- This insulating base carries the load ends of three 600 V, 60 A fuses and their terminals. Datums: the rear face of two steel rails, on which the base seats, and the centre of the stud pattern.
- Rails: inner edges 76 mm either side of centre, M4 weld nuts at 81 mm and 2 mm up. Side walls stand at 90.5 mm, the earthed duct 50 mm behind.
- Poles: 49.5 mm apart, each with M5 studs 19 mm above and below centre, clamped on steel sleeves 8 mm long.
- Terminal bars: 20 mm wide, held square, 12 mm wide at their upper end, 25.5 mm up. Cable lugs are screwed on from behind, 42.5 mm down, with 11 mm washers.
- Fuses: 27 mm across, front 42 mm ahead of the rails' rear face.
- Over surfaces: 50.8 mm between phases, 25.4 mm to earthed metal.
- A hand pushing in a fuse puts 150 N on this end.
- Hot joints, dust, 40 °C. 2,000 a year.

Hot, tightly clamped joints and long surface paths call for a thermoset, so I compression-mould the base in BMC.

The deck is 8 mm thick, as long as the sleeves, so the studs clamp steel and not moulding. With 150 N at mid-span between screws 162 mm apart, the moment is 6.1 N m. On the 43 mm of deck left beside two stud holes that gives 13 MPa, ignoring the ribs behind, which make the base 29 mm deep.

Walls 50 mm high part the poles and stand 8 mm proud of the fuses. Fins carry them back past the deck's edges, where a surface path could otherwise slip round.

The base touches the rails only on a pad at each screw. Beside it the face is relieved by 2.5 mm. Without that, the outer terminals' upper ends would be about 20.5 mm from the rail over the surface, against 25.4 required.

Ribs 20.4 mm apart keep the terminals square. The deck ends 31 mm below centre at the terminals, 6 mm clear of the lug screws' washers.

The part in CadQuery (millimetres):

```python
"""Load base. The face on the rails is z = 0: ribs and bosses above it, barriers and guides below."""

import cadquery as cq

FIX_X = 81
LOAD_FIX_Z = 138.5
PITCH = 49.5
POLES = (-PITCH, 0, PITCH)
BASE_W, BASE_H, DECK, FENCE, DRAFT = 179, 29, 8, 50, 1
LOAD_Z = 136.5
LOAD_ROW = 19
BAR_W = 20
SLEEVE = {4: (4.3, 6), 5: (5.3, 8)}  # steel spacers: the current joints are clamped through them, not through the moulding


def both_sides(half):
    """The points of a right half, followed by their mirror images."""
    return [*half, *[(-x, y) for x, y in reversed(half)]]


def rounded(width, height, r):
    """A rectangle with rounded corners."""
    return cq.Sketch().rect(width, height).vertices().fillet(r).reset()


def sunk(plan, z, depth, angle=DRAFT):
    """A plan extruded down from z, narrowing by the draft."""
    return cq.Workplane("XY").placeSketch(plan).extrude(depth, taper=angle).mirror("XY", (0, 0, z / 2))


def rail_reliefs():
    """The load base stands off the rails but for a pad at each screw, for 25.4 of creepage from the terminals."""
    return cq.Workplane("XY").pushPoints(both_sides([(FIX_X, 18.5)])).rect(20, 20).extrude(2.5, taper=DRAFT)


half, boss, reach, pads = BASE_W / 2, (31.5, -6), 48, both_sides([(PITCH / 2, 9), (PITCH / 2, -22.5)])
studs = [(x, y) for x in POLES for y in (-LOAD_ROW, LOAD_ROW)]
fixings = both_sides([(FIX_X, LOAD_FIX_Z - LOAD_Z)])
slit = (PITCH / 2 - 1.25, PITCH / 2 + 1.25)

base = (
    cq.Workplane("XY")
    .polyline(both_sides([(slit[0], -31), (slit[0], -26.5), (slit[1], -26.5), (slit[1], -31),
                          (62.5, -31), (62.5, -37), (69.5, -37), (69.5, -17), (71.5, -17), (71.5, -8.5),
                          (half, -8.5), (half, 24), (62.5, 24), (62.5, 26.5), (58, 26.5), (58, 28.5),
                          (slit[1], 28.5), (slit[1], 18.5), (slit[0], 18.5), (slit[0], 28.5)]))
    .close()
    .extrude(BASE_H, taper=DRAFT)
)

pockets = cq.Sketch()
for x0, x1, y0, y1 in ((-59, -27, -1.5, 24), (-22.5, 22.5, -1.5, 24), (27, 59, 1.5, 24),
                       (-62, -27, -27, -5.5), (-22.5, 22.5, -27, -5.5), (27, 62, -27, -3)):
    pockets = pockets.push([((x0 + x1) / 2, (y0 + y1) / 2)]).face(rounded(x1 - x0, y1 - y0, 1.5))
pockets = (
    pockets.reset()
    .rarray(PITCH, 46, 2, 2).rect(7.5, 12, mode="s")  # the ribs thicken round their grooves
    .push(pads).circle(3, mode="s")
    .reset()
    .rarray(PITCH, 2 * LOAD_ROW + 10, 3, 2).slot(10, 17, 90, mode="s")
    .push(both_sides([(PITCH + 6, LOAD_ROW)])).rect(10, 12, mode="s")
    .push([boss]).circle(10.25, mode="s").circle(7)
    .push(fixings).circle(5.25)  # keyholes
    .push([(x, y + 5.5) for x, y in fixings]).face(rounded(5.5, 25.5, 1))
    .push(both_sides([(70.5, 13.5)])).face(rounded(7.5, 13.5, 1))
    .push(both_sides([(67, 0)])).circle(2.25)
    .push(studs).circle(5.3)  # the live screw heads lie deep
    .reset()
    .clean()
)
base = base.cut(sunk(pockets, BASE_H, BASE_H - DECK))

pad = cq.Solid.makeCone(2.5, 2.4, 0.4)  # ejector pads
for x, y in pads:
    base = base.union(cq.Workplane(obj=pad.moved(cq.Location(cq.Vector(x, y, BASE_H)))))

base = base.cut(rail_reliefs())

holes = cq.Sketch().push(studs).circle(SLEEVE[5][1] / 2 + 0.15).push(fixings).circle(4.9 / 2).reset()
base = base.cut(sunk(holes, DECK, DECK, DRAFT / 2))

walls = cq.Sketch().push([(-PITCH / 2, 0), (PITCH / 2, 0)]).rect(4.5, 2 * reach).reset()  # between the poles
base = base.union(sunk(walls, 0, FENCE))

for x in (-PITCH / 2, PITCH / 2):  # fins under their ends, for 50.8 of creepage
    for root, edge, tip, height in ((-26, -30.5, -reach, 25), (18, 28, reach, 20)):
        fin = (
            cq.Workplane("XY", origin=(x, (root + tip) / 2, 0))
            .rect(4.5, abs(tip - root))
            .workplane(offset=height)
            .center(0, (edge - tip) / 2)
            .rect(3.6, abs(edge - root))
            .loft(ruled=True)
        )
        base = base.union(fin)

guides = (  # for terminals and clips
    cq.Sketch()
    .push([(x + side * (BAR_W + 3.9) / 2, -3) for x in POLES for side in (-1, 1)])
    .rect(3.5, 53)
    .reset()
)
base = base.union(sunk(guides, 0, 9))

result = base
```
